We need the hand of a grill thermometer, read at a glance against a black dial.

1. It is carried on a hub whose spigot is Ø2.4, under a shoulder of Ø4.6. The shoulder lies 2.1 mm in front of the dial's raised ring, and comes 0.7 mm closer when hot.
2. The Celsius marks start at radius 27.8 mm, 3.3 mm apart. The Fahrenheit marks lie between radii 22.2 and 25 mm; the short end must not cover them.
3. The glass is 7 mm in front of the ring.
4. The coil that turns it has a stiffness of 2 N·mm per radian, and 1 K is 0.675°. The hand's own weight may cost at most 0.5 K, with the dial upright.
5. Temperature: up to 170 °C.
6. Quantity: 20,000 a year.

Weight and legibility decide this part. It is blanked from 0.4 mm aluminium 5052-H32 and painted red. With its face against the hub's shoulder, it clears the ring by 1.7 mm cold and 1.0 mm hot.

The tip reaches 28.5 mm, just over the inner ends of the Celsius marks, and is 0.8 mm wide, a quarter of their spacing and no narrower than a punch can cut cleanly. The blade widens evenly to a 3.2 mm tail.

The tail is 14 mm long, well inside the Fahrenheit marks, and more than halves the imbalance. What remains is about 0.003 N·mm. Divided by 2 N·mm per radian, that is 0.0015 rad or 0.09°, little more than 0.1 K.

A round eye of Ø5.8 leaves a web of 1.65 mm round the Ø2.5 hole, enough to fix the hub without splitting the blade.

The model, in CadQuery:

```python
"""Pointer."""

import cadquery as cq

POINTER_T = 0.4
POINTER_L, TIP_W, TAIL_L, TAIL_W, TAIL_R, EYE_D = 28.5, 0.8, 14, 3.2, 0.2, 5.8
EYE_HOLE = 2.5

tip = POINTER_L - TIP_W / 2
blade = (
    cq.Workplane("XY")
    .moveTo(-TAIL_L, -TAIL_W / 2)
    .lineTo(tip, -TIP_W / 2)
    .threePointArc((POINTER_L, 0), (tip, TIP_W / 2))
    .lineTo(-TAIL_L, TAIL_W / 2)
    .close()
    .extrude(-POINTER_T)
    .edges("|Z")
    .edges("<X")
    .fillet(TAIL_R)
)
eye = cq.Workplane("XY").circle(EYE_D / 2).extrude(-POINTER_T)

pointer = (
    blade.union(eye)
    .faces(">Z")
    .workplane(origin=(0, 0, 0))
    .hole(EYE_HOLE)
)

result = pointer
```
